This cover closes the front of a robot's torso between two side towers, and forms the front half of the slot in which the arm swings. Positions are from the middle of the shoulder axis.

1. The front face lies 127 mm ahead. From 80 mm below the axis it slopes back to the crown, 44 mm ahead and 57 mm up, flush with the towers. It ends 313 mm below.
2. The arm is 106 mm wide and sweeps a 38 mm radius round the axis. The frame's plates stand 66 mm to each side.
3. Fixed drums of 95 mm diameter on the axis pass through the slot's walls, sealed by 3 mm foam.
4. The tower shells begin 64.2 mm to each side. A rear panel begins 1.1 mm behind the axis. Foam fills both seams.
5. A 30 mm grommet for leads sits under the axis.
6. Two M4 screws enter a plate 116 mm ahead, 169 and 273 mm below. A hollow apron with its own screws covers them and the face, from 143 mm below the axis down.
7. Drips must stay out. Gloss black. Twenty a year.

Face, slope, slot floor and slot walls in one piece leave no seam between them for water to enter. That shape has deep inner corners. Apart from the two screw holes in the slot walls it would draw fore and aft, but its slot walls and floor run up to 108 mm along the draw, and at twenty a year a mould does not pay. So it is sintered in PA12 with 3 mm walls, then filled and painted.

The slot is 114 mm wide, which gives the arm 4 mm on each side, or 2.3 mm at the screw heads in the slot walls, which the screws draw out by 0.5 mm. Its floor lies 51 mm below the axis, 13 mm under the arm's sweep, so the leads have room to bend.

The panel ends 1.1 mm ahead of the axis and 62 mm to each side. That leaves 2.2 mm in every seam, so 3 mm foam is squeezed by about a quarter. The holes round the drums are 99.4 mm for the same reason. Drum holes and grommet hole are halved by the rear seam, so once the apron is off and the panel's four screws are out, the panel comes off forwards with the arm in place.

Two 12 mm bosses reach back to the plate, so the screws do not bend the skin.

Those two screws alone do not hold the slot's end of the panel. Above the upper screw the skin is a flat strip 124 mm wide and 3 mm thick, which 1 N at the axis bends forwards by 2 mm or more, and the squeezed foam pushes with 10 N or more. The rear seam then opens by 0.8 mm, its foam lies slack and drips can pass. So each slot wall has a 5.5 mm hole 55 mm ahead of the axis and 28 mm below it, for an M4 x 16 button-head screw into the frame's plate. The head is 2.2 mm high and bedded in sealant, which is renewed whenever the panel has been off. With the arm upright, a hex key reaches it from the front. The hole leaves the screw 0.75 mm of play each way, nearly all of that 0.8 mm, so the front and rear panels are pressed together until the seam between them is 2.2 mm wide, and held so while the screws in the slot walls are tightened.

The designer of the frame's plates is asked for a tapped M4 hole behind each of these, at least 8 mm deep, with a 12 mm spacer, 5.5 mm long, glued over it. As a boss on the wall the spacer would catch behind the tower shell, and the panel would not come off forwards. The gap there is 6 mm, so the painted walls slide in past the spacers, and the screws then draw them out by the last 0.5 mm.

The rear panel must be held near the axis too, or the seam can still open from its side. Its designer is asked for the same screw in each slot wall, 42 mm behind the axis and 42 mm below it, and the plates need the same holes and spacers there.

The model, in CadQuery:

```python
"""Chest panel.

The origin is on the torso's turning axis at floor level; x runs to the rear and z up.
The middle of the shoulder axis, from which the brief measures, is at x = 30, z = 735.
"""

import cadquery as cq

SHOULDER_X, SHOULDER_Z = 30, 735
FAR = 1000
WALL = 3
GASKET_GAP = 2.2
PLINTH_Z, TORSO_Z = 422, 792
CHEST_X, BACK_X, SPLIT_Y = -97, 116, 62
TORSO_EDGE = 7
TORSO_SIDE = [(CHEST_X, 380), (CHEST_X, 655), (-14, TORSO_Z), (98, TORSO_Z), (BACK_X, 772), (BACK_X, 380)]
SLOT_Y, SLOT_Z = 57, 684
SLOT_SCREW = (SHOULDER_X - 55, SHOULDER_Z - 28)  # x and z, in both slot walls; it holds the panel against the foam
CLEAR = {3: 3.4, 4: 4.5, 5: 5.5, 6: 6.6, 8: 9}
UPRIGHT_X = (-80, 100)
BRACE_T = 6
BRACE_Z = (448, 580)
MIDDLE_SCREWS = [(0, 462), (0, 566)]
GROMMET_D = 30
REDUCER_FLANGE = (95, 8)


def torso_form(inset=0):
    """The torso's side outline between the split planes, with rounded edges; inset gives the room inside a wall."""
    outline = cq.Workplane("XZ").polyline(TORSO_SIDE).close()
    if inset:
        outline = outline.offset2D(-inset, "intersection")
    return outline.extrude(SPLIT_Y, both=True).edges("|Y").fillet(TORSO_EDGE - inset)


def block(x, y, z):
    """A block between two values on each axis."""
    size = [b - a for a, b in (x, y, z)]
    return cq.Workplane("XY", origin=(x[0], y[0], z[0])).box(*size, centered=False)


# the room inside the walls, less the slot with its own walls and floor
room = torso_form(WALL).cut(block((-FAR, FAR), (-SLOT_Y - WALL, SLOT_Y + WALL), (SLOT_Z - WALL, FAR)))

bosses = (
    cq.Workplane("YZ", origin=(CHEST_X + 1, 0, 0))
    .pushPoints(MIDDLE_SCREWS)
    .circle(12 / 2)
    .extrude(UPRIGHT_X[0] - BRACE_T - CHEST_X - 1)
)
boss_holes = (
    cq.Workplane("YZ", origin=(CHEST_X - 1, 0, 0))
    .pushPoints(MIDDLE_SCREWS)
    .circle(CLEAR[5] / 2)
    .extrude(UPRIGHT_X[0] - CHEST_X + 1)
)
reducer_hole = (
    cq.Workplane("XZ")
    .center(SHOULDER_X, SHOULDER_Z)
    .circle(REDUCER_FLANGE[0] / 2 + GASKET_GAP)
    .extrude(SPLIT_Y + 1, both=True)
)
# the arm's harness
grommet_hole = cq.Workplane("XY", origin=(SHOULDER_X, 0, SLOT_Z - WALL)).circle(GROMMET_D / 2).extrude(WALL)
# M4 with play, to spacers on the frame's plates
slot_screw_holes = cq.Workplane("XZ").center(*SLOT_SCREW).circle(CLEAR[5] / 2).extrude(SPLIT_Y + 1, both=True)

result = (
    torso_form()
    .cut(block((-FAR, FAR), (-SLOT_Y, SLOT_Y), (SLOT_Z, FAR)))
    .cut(room)
    .intersect(block((-FAR, SHOULDER_X - GASKET_GAP / 2), (-FAR, FAR), (PLINTH_Z, FAR)))
    # a groove round the outside, 1 deep and 2 high
    .cut(block((CHEST_X - 1, CHEST_X + 1), (-FAR, FAR), (BRACE_Z[0], BRACE_Z[0] + 2)))
    .union(bosses)
    .cut(boss_holes)
    .cut(reducer_hole)
    .cut(grommet_hole)
    .cut(slot_screw_holes)
)
```
